Skin for the left front of a trench roller, from the side round the corner to the middle of the nose. X forward from the joint, Y left, Z up, mm.

- Frame faces behind it: Y 293.65, ending at X 905, but below Z 525 at X 806; X 983.65, ending at Y 225.
- M10 threads, side (X, Z): 277, 810; 277, 605; 277, 504; 560, 600; 597, 600; 783, 440; 783, 415. Nose (Y, Z): 21, 555; 60, 555; 102, 455; 192, 455.
- Hood hinge, M8: Y 122 and 184, Z 595.
- Hood's edge: Z 628 back to X 832, then 782, 748, then an arc through 500, 823 to 257, 858.
- Next skins end at X 256 and Y −1.
- Drum: centre 500, 262.5, radius 262.5, rising 25.
- Tie-down slot in the nose: 80 × 40 at Y 0, Z 468.

A stone may press with 2 kN at the lower corner, unbacked over 220. 400 yearly.

The unbacked corner sets the thickness. 2 kN in the middle of 220 mm bends a 100 mm strip of 6.35 plate with about 165 MPa. In 4.8 plate it would be 290, above the 235 of mild steel. So it is 6.35 S235, laser-cut, bent and painted.

One sheet covers side, corner and half the nose, with two 45° bends of 10 mm inside radius. They cut the corner off from X 925 to Y 235, so it slides along a trench wall instead of digging in.

Bent plate never lands exactly on a welded frame, so the M10 holes are 12 wide. The wheel arch has a radius of 292, which leaves 29.5 round the drum for its 25 of rise. The top edge is the hood's line moved 4 down and 1 back, which leaves 2.5 square to its steep rise, and 2 mm seams part the panel from the next skins. A notch to Y 80 and Z 497 frees the tie-down slot.

CAD program (build123d, mm):

```python
"""Front left panel.

Here X runs forward from the panel's rear edge, at X 258 of the machine, Y is the height above the ground, and Z runs inward from the outside of the skin, at Y 300 of the machine.
"""

import math
from build123d import *

T6 = 6.35
CLEAR = {3: 3.4, 4: 4.5, 5: 5.5, 6: 6.6, 8: 9, 10: 11, 12: 13.5, 14: 15.5, 16: 17.5, 20: 21}  # ISO 273
PANEL_CLEAR = 12  # ISO 273 coarse for M10, where bent plates meet the welded frame
AXLE_X, DRUM_R = 500, 262.5
BODY_Y = 300
END_X = 990
CORNER_X = 925
CORNER_Y = 235
SEAM_X = 257
SEAM_GAP = 2
ARCH_R = 292
SKIRT_Z = 360
NOSE_Z = 432
NOSE_NOTCH = (80, 497)
SILL = {"front": 628, "rear": 735}
SILL_GAP, SHOULDER_Z = 4, 858
SILL_LINE = {"front": [(832, 628), (782, 748), (500, 823), (SEAM_X, SHOULDER_Z)], "rear": [(532, 735), (413, SHOULDER_Z + 6), (SEAM_X, SHOULDER_Z + 6)]}
PANEL_BEND_R = 10
PANEL_SCREWS = [(277, 810), (277, 605), (277, 504), (560, 600), (597, 600), (783, 440), (783, 415)]
NOSE_SCREWS = [(21, 555), (60, 555), (102, 455), (192, 455)]
HINGE_RISE = 9
HINGE_Y = 153
HINGE_BOLT = 31
HINGE_BOLT_AT = 42
Y = Vector(0, 1, 0)
Z = Vector(0, 0, 1)
SIDES = (1, -1)
CUT = Mode.SUBTRACT


def tan(angle):
    return math.tan(math.radians(angle))


def circles(points, d, mode=CUT):
    """Round holes in the sketch that is being drawn."""
    with Locations(*points):
        Circle(d / 2, mode=mode)


def block(xs, ys, zs, radius=0):
    with BuildPart() as box:
        with Locations((sum(xs) / 2, sum(ys) / 2, sum(zs) / 2)):
            Box(*(abs(b - a) for a, b in (xs, ys, zs)))
        if radius:
            fillet(box.edges(), radius)
    return box.part


class Bends:
    """Parallel bends across the X of a blank. Legs are outside sizes; a positive angle folds toward the blank's +Z."""

    def __init__(self, thickness, radius, legs, angles):
        self.t, self.legs, self.angles = thickness, legs, angles
        self.radii = radius if isinstance(radius, list) else [radius] * len(angles)
        self.starts, self.lines, self.allowances, self.ks, self.faces = [0], [], [], [], [Location()]
        for leg, angle, r in zip(legs, angles, self.radii):
            k = 0.38 if r <= thickness else 0.43 if r <= 3 * thickness else 0.5
            allowance, setback = math.radians(abs(angle)) * (r + k * thickness), (r + thickness) * tan(abs(angle) / 2)
            begin = self.starts[-1] + leg - setback
            centre = Pos(begin, 0, thickness + r if angle > 0 else -r)
            self.faces.append(self.faces[-1] * centre * Rot(0, -angle, 0) * centre.inverse() * Pos(-allowance, 0, 0))
            self.starts.append(begin + allowance - setback)
            self.lines.append(begin + allowance / 2)
            self.allowances.append(allowance)
            self.ks.append(k)
        self.length = self.starts[-1] + legs[-1]

    def place(self, x, y, z=0):
        """Where a point of the blank lies once it is bent."""
        return self.faces[sum(x > line for line in self.lines)] * Pos(x, y, z)

    def fold(self, blank):
        edges = [-1, *[line + way * a / 2 for line, a in zip(self.lines, self.allowances) for way in (-1, 1)], self.length + 1]
        with BuildPart() as flat:
            extrude(blank, self.t, dir=Z)
        with BuildPart() as bent:
            for k, face in enumerate(self.faces):
                leg = flat.part.intersect(block(edges[2 * k:2 * k + 2], (-2000, 2000), (-1, self.t + 1)))
                add([solid.moved(face) for solid in leg.solids()])
                if k < len(self.angles):
                    end, up = edges[2 * k + 1], self.angles[k] > 0
                    hinge = Axis((end, 0, self.t + self.radii[k] if up else -self.radii[k]), -Y if up else Y)
                    for section in leg.faces().filter_by(Plane.YZ).filter_by(lambda f: abs(f.center().X - end) < 1e-4):
                        add(Solid.revolve(section, abs(self.angles[k]), hinge).moved(face))
        return bent.part


def hinge_bolts(half):
    return [(HINGE_Y + way * HINGE_BOLT, SILL[half] + HINGE_RISE - HINGE_BOLT_AT) for way in SIDES]


PANEL_FROM = SEAM_X + SEAM_GAP / 2
PANEL = Bends(T6, PANEL_BEND_R, [CORNER_X - PANEL_FROM, math.hypot(END_X - CORNER_X, BODY_Y - CORNER_Y), CORNER_Y - SEAM_GAP / 2], [45, 45])


def sill_edge(half, shift=(0, 0)):
    """The line between hood and panel, from the sill up to the seam; the front one is an arc."""
    points = [(x + shift[0], z + shift[1]) for x, z in SILL_LINE[half]]
    Line(*points[:2])
    ThreePointArc(*points[1:]) if half == "front" else Line(*points[1:])
    return points[0], points[-1]


def panel_blank(half, side=1):
    """Side, corner and half of the end."""
    def on_end(y):
        return PANEL.starts[2] + CORNER_Y - y

    top, step = SILL[half] - SILL_GAP, PANEL.starts[1] + PANEL.legs[1] / 2
    with BuildSketch() as blank:
        with BuildLine():
            first, last = sill_edge(half, (-PANEL_FROM - SEAM_GAP / 2, -SILL_GAP))
            Polyline(last, (-2, 415), (300, SKIRT_Z), (step - 4, SKIRT_Z), (step + 4, NOSE_Z), (on_end(NOSE_NOTCH[0]), NOSE_Z), (on_end(NOSE_NOTCH[0]), NOSE_NOTCH[1]),
                     (PANEL.length, NOSE_NOTCH[1]), (PANEL.length, top), first)
        make_face()
        Rectangle(2000, 2000, align=Align.MIN, mode=Mode.INTERSECT)
        circles([(AXLE_X - PANEL_FROM, DRUM_R)], 2 * ARCH_R)
        circles([(x - PANEL_FROM, z) for x, z in PANEL_SCREWS] + [(on_end(y), z) for y, z in NOSE_SCREWS], PANEL_CLEAR)
        circles([(on_end(y), z) for y, z in hinge_bolts(half)], CLEAR[8])
        if side < 0:
            mirror(about=Plane.XZ, mode=Mode.REPLACE)
    return blank.sketch


result = PANEL.fold(panel_blank('front', 1))
```
